Under each rear arm of a folding drone a lid covers the motor wires and carries a short foot. Measured from the hinge axis at the root's underside (y toward the motor, z up), the arm is a channel open downward, 6 mm wide inside, with its outer face at x -10.9. The rim drops from z 0 to z -4.1 between y 16 and 21. The channel ends in a pod of 17.2 mm inside diameter about the motor axis at (-6.8, 80). The pod's floor has its underside at z 1.7; from it hang three screw heads, 3.2 mm wide, on an 11 mm circle at 90°, 210° and 330°. A 5.2 mm hole in its middle takes the shaft clip, which stays above the underside, and the motor wires come down through a 4.6 x 2.6 mm slot 6 mm from the motor axis, toward the hinge. Bosses for 1.7 mm screws end at z -1.5, at (-6.9, 27) and (-6.9, 63). The ground lies at z -17.3, and a hard landing brings 4.4 N. The yearly quantity is 100,000.

The foot can stand right under the motor, so the landing load should go straight up into the pod's floor and not through a 1 mm lid. Six radial ribs on the lid's inside do that. They end 0.05 mm below the floor, and at 60° spacing from 0° each screw head sits midway between two of them. They start 3.6 mm from the centre, clear of the hole for the shaft clip, and the wires' slot lies between the ribs at 240° and 300°. They are 0.6 mm thick at the free edge and so 0.7 mm at the root; at 1.2 mm there they would be thicker than the 1 mm lid and draw sink lines on its visible face. 4.4 N on the six free edges, each 3.6 mm long, is only 0.3 MPa.

The foot tapers from 8 x 4.6 mm to 6 x 3.2 mm. It is hollow from above, which keeps the lid's visible face from sinking over a solid block. The hollow runs down to z -16, which leaves walls of 0.9 to 1.2 mm and a sole of 1.3 mm. If it stopped at z -10.6, the 6.7 mm below it would be solid and 3.2 to 3.9 mm thick, which would sink or hold voids and lengthen the cooling. Its corner radius at the mouth is 1 mm, since the draft would use up 0.8 mm by z -15.7. A 4.4 N side load at 13.2 mm gives 58 N mm on about 22 mm³, or 2.6 MPa, so ABS is ample. It is injection moulded in one piece with the lid, which fits inside the channel with about 0.12 mm of room. Cups sink the two screw heads.

The model, in FreeCAD:

```python
"""Rear leg left."""

import math
import FreeCAD as App
import Part
from FreeCAD import Vector

PLAY = 0.2
CLEAR = 1.9
SINK = 3.5
SEAM = 44.4  # shell seam round the nose
FORK = 24.4  # shell seam at the tail
HINGE_STEP = SEAM - FORK
LEDGE = 37.1  # rim of the shell's front ledges, under the front arms; like the seams, a height above the ground
ROOT_Z = LEDGE + PLAY
RING = 5.8
ARM_WIDTH = 8
POD_D = 19.2
POD_HEIGHT = 8.6
POD_WELL = 1.8
ARM = dict(motor=(6.8, 80), flank=(10.9, 0), heel=(-43, 2.5), low=-4.1, step=15.7, screws=(27, 63))
# flank: x of the outer face at the hinge, and its angle; heel: where it leaves the ring, and its radius; step: start of the deep beam
SHORT_LEG = [(8, 4.6), (6, 3.2)]  # length and width: at the top and at the foot
COVER = 1.0


def tan(degrees):
    return math.tan(math.radians(degrees))


def polar(r, degrees, about=(0, 0)):
    return about[0] + r * math.cos(math.radians(degrees)), about[1] + r * math.sin(math.radians(degrees))


def rectangle(x0, x1, y0, y1, r=0):
    return [(x0, y0, r), (x1, y0, r), (x1, y1, r), (x0, y1, r)]


def outline(corners, inset=0):
    """The wire round corners (x, y, radius), listed anticlockwise, with its edges moved in by inset."""
    spots = [Vector(c[0], c[1], 0) for c in corners]
    ends = []
    for k, corner in enumerate(corners):
        a = (spots[k] - spots[k - 1]).normalize()
        b = (spots[(k + 1) % len(spots)] - spots[k]).normalize()
        turn = math.atan2(a.cross(b).z, a.dot(b))
        inward = Vector(0, 0, 1).cross(a + b).normalize()
        spot = spots[k] + inward * (inset / math.cos(turn / 2))
        if len(corner) > 2 and corner[2]:
            r = corner[2] - inset * math.copysign(1, turn)
            run = r * abs(math.tan(turn / 2))
            ends.append((spot - a * run, spot + inward * math.copysign(r / math.cos(turn / 2) - r, turn), spot + b * run))
        else:
            ends.append((spot,))
    edges = []
    for here, after in zip(ends, ends[1:] + ends[:1]):
        if len(here) == 3:
            edges.append(Part.Arc(*here).toShape())
        if (after[0] - here[-1]).Length > 1e-5:
            edges.append(Part.LineSegment(here[-1], after[0]).toShape())
    return Part.Wire(edges)


def slab(corners, z0, z1, inset=0, draft=0):
    """That outline at z0, drawn out to z1 (up or down), narrowing by the draft."""
    base = outline(corners, inset).translated(Vector(0, 0, z0))
    if not draft:
        return Part.Face(base).extrude(Vector(0, 0, z1 - z0))
    end = outline(corners, inset + abs(z1 - z0) * tan(draft)).translated(Vector(0, 0, z1))
    return Part.makeLoft([base, end], True, True)


def peg(at, d, z0, z1):
    """A round post or hole, d across."""
    return Part.makeCylinder(d / 2, z1 - z0, Vector(at[0], at[1], z0))


def rib(a, b, z0, z1, thick=1.1):
    """A drafted rib from a to b in plan, rooted at z0, and this thick at its free edge z1."""
    a, b = Vector(*a, 0), Vector(*b, 0)
    along = (b - a).normalize()
    side = Vector(-along.y, along.x, 0) * (thick / 2)
    corners = [a - side, b - side, b + side, a + side]
    return slab([(c.x, c.y) for c in corners], z1, z0, draft=-0.6)


def flank(y, inward=0):
    """A point on the arm's outer face, or this far in from it."""
    x, angle = ARM["flank"]
    return x + y * tan(angle) - inward, y


def arm_plan():
    """Ring, heel, beam and neck, up to 4 mm short of the middle of the pod."""
    (heel, heel_r), neck, end = ARM["heel"], 140, ARM["motor"][1] - 4
    sweep = (360 + heel - neck) / 2

    def tangent_meets(angle, inward):
        start, way = Vector(*polar(RING, angle), 0), Vector(*polar(1, angle + 90), 0)
        run = (flank(start.y, inward)[0] - start.x) / (way.x - way.y * tan(ARM["flank"][1]))
        spot = start + way * run
        return spot.x, spot.y

    ring = [(*polar(RING / math.cos(math.radians(sweep / 2)), neck + sweep * k), RING) for k in (0.5, 1.5)]
    return [*ring, (*tangent_meets(heel, 0), heel_r), flank(end), flank(end, ARM_WIDTH), (*tangent_meets(neck, ARM_WIDTH), 4)]


def arm_underside(lift=0):
    """The line of the arm's lower rim in side view: under the root, down the step, and along the beam."""
    low, step, shift = ARM["low"], ARM["step"], lift * 0.42
    return [(-30, lift), (step + shift, lift), (step + 1 - low + shift, low + lift), (120, low + lift)]


def under_arm(lift=0):
    points = [Vector(-60, y, z) for y, z in [(-30, -70), (120, -70), *reversed(arm_underside(lift))]]
    return Part.Face(Part.makePolygon(points + points[:1])).extrude(Vector(120, 0, 0))


def cover_sinks():
    low = ARM["low"]
    return [peg(flank(y, ARM_WIDTH / 2), SINK - 0.1, low - 1, low + 1.6) for y in ARM["screws"]]


def leg_section(length, width):
    return outline(rectangle(-length / 2, length / 2, -width / 2, width / 2, 1.2))


def leg_core():
    """The hollow of the leg, open upward."""
    low = ARM["low"]
    core = slab(rectangle(-3, 3, -1.3, 1.3, 1), low + COVER + 0.5, low - 11.9, draft=3.5)  # the draft uses up 0.8 of the corner radius
    return core.translated(Vector(*ARM["motor"], 0))


def arm_cover():
    """The lid of the arm's wire channel, with its leg."""
    motor, low = ARM["motor"], ARM["low"]
    floor = -ROOT_Z + HINGE_STEP
    part = slab(arm_plan(), low - 1, 3, 1.12).common(Part.makeBox(50, 91, 40, Vector(-20, 9, -20)))
    part = part.fuse(peg(motor, POD_D - 2.25, low - 1, 3)).removeSplitter()
    part = part.common(under_arm(COVER)).cut(under_arm())
    for y in ARM["screws"]:  # cups for the screws' heads
        part = part.fuse(peg(flank(y, ARM_WIDTH / 2), SINK + 1.8, low + 0.5, low + 2.6))
        part = part.cut(peg(flank(y, ARM_WIDTH / 2), CLEAR, low, low + 3))
    part = part.cut(cover_sinks())

    sections = [leg_section(*row).translated(Vector(*motor, z)) for z, row in zip((low + 0.3, floor), SHORT_LEG)]
    leg = Part.makeLoft(sections, True, True)
    leg = leg.makeFillet(0.8, [e for e in leg.Edges if e.BoundBox.ZMax < floor + 0.1])
    reach = low + POD_HEIGHT - POD_WELL - 1.05  # ribs carry a landing up to the pod's floor, thin enough not to sink the lid's face
    ribs = [rib(polar(3.6, angle, motor), polar(7.2, angle, motor), low + 0.5, reach, 0.6) for angle in range(0, 360, 60)]
    part = part.fuse([leg, *ribs]).removeSplitter()
    return part.cut(leg_core()).removeSplitter()


shape = arm_cover()

result = shape.mirror(Vector(0, 0, 0), Vector(1, 0, 0))
Part.show(result)
```
